A ring at each end of a motor's 1.8 kg rotor gives metal that can be drilled away to balance it at 3,000 r/min, and guards the rotor's thin Ø58.8 sleeve as the rotor slides into a Ø60 stator bore. Each is held by the Ø25.05 shaft seat and bears on the end of the 65 mm steel core, never on the magnets, which end 0.5 mm short of it; at the rear end, locking dimples stand 0.25 mm out of the core within Ø40, and at the front a Ø28 shaft collar ends 3.6 mm from the core. Ten thousand a year are needed, alike for both ends, and they must not draw flux from the magnets.

Brass is non-magnetic, so the ring doesn't short the magnets' ends, and it drills cleanly. It is dense, too: a Ø5 hole 2 mm deep, plus the drill's 1.5 mm point, takes out 0.42 g, about 10.5 g·mm at a radius of 25 mm. Beyond 2.5 mm deep, the point would run through the 4 mm ring into the core.

The ring is blanked from 4 mm strip. Its bore is punched small and turned to 25 mm, 0.05 mm under the shaft's seat, for a press fit with a small lead-in. At Ø59 it stands 0.1 mm proud of the sleeve all round and still leaves 0.5 mm to the stator, so the ring touches first and the sleeve stays whole.

One face has a relief, Ø43 and 0.4 mm deep. At the rear it faces the core and clears the dimples. The front ring lies the same way round on the shaft, so there the relief faces away from the core: it takes in the shaft's collar, and the 3.6 mm left under it fills the space to the core.

The model, in build123d:

```python
"""Balance ring. Pressed on at each end of the rotor stack; metal is drilled out of it to balance the rotor.

It stands just proud of the sleeve, and so leads the rotor through the stator's bore."""

from build123d import *

CORE_SEAT = 25
BALANCE_D, BALANCE_T, BALANCE_LEAD_IN, BALANCE_RELIEF_D, BALANCE_RELIEF = 59, 4, 0.3, 43, 0.4


def half_section(points):
    """A face in the XZ plane through (r, z) corners; a third number rounds that corner."""
    with BuildSketch(Plane.XZ) as section:
        Polygon(*[p[:2] for p in points], align=None)
        for r, z, radius in (p for p in points if len(p) == 3):
            fillet(section.vertices().sort_by_distance((r, z, 0))[0], radius)
    return section.sketch.faces()[0]


def balance_profile():
    """(r, z) from the front face into the bore: the relief for the stack's dimples, and the lead-in."""
    relief, floor, bore = BALANCE_RELIEF_D / 2, BALANCE_T - BALANCE_RELIEF, CORE_SEAT / 2
    return [(relief + BALANCE_RELIEF, BALANCE_T), (relief, floor), (bore + BALANCE_LEAD_IN, floor), (bore, floor - BALANCE_LEAD_IN), (bore, 0)]


with BuildPart() as ring:
    revolve(half_section([(BALANCE_D / 2, 0), (BALANCE_D / 2, BALANCE_T), *balance_profile()]), Axis.Z)

result = ring.part
```
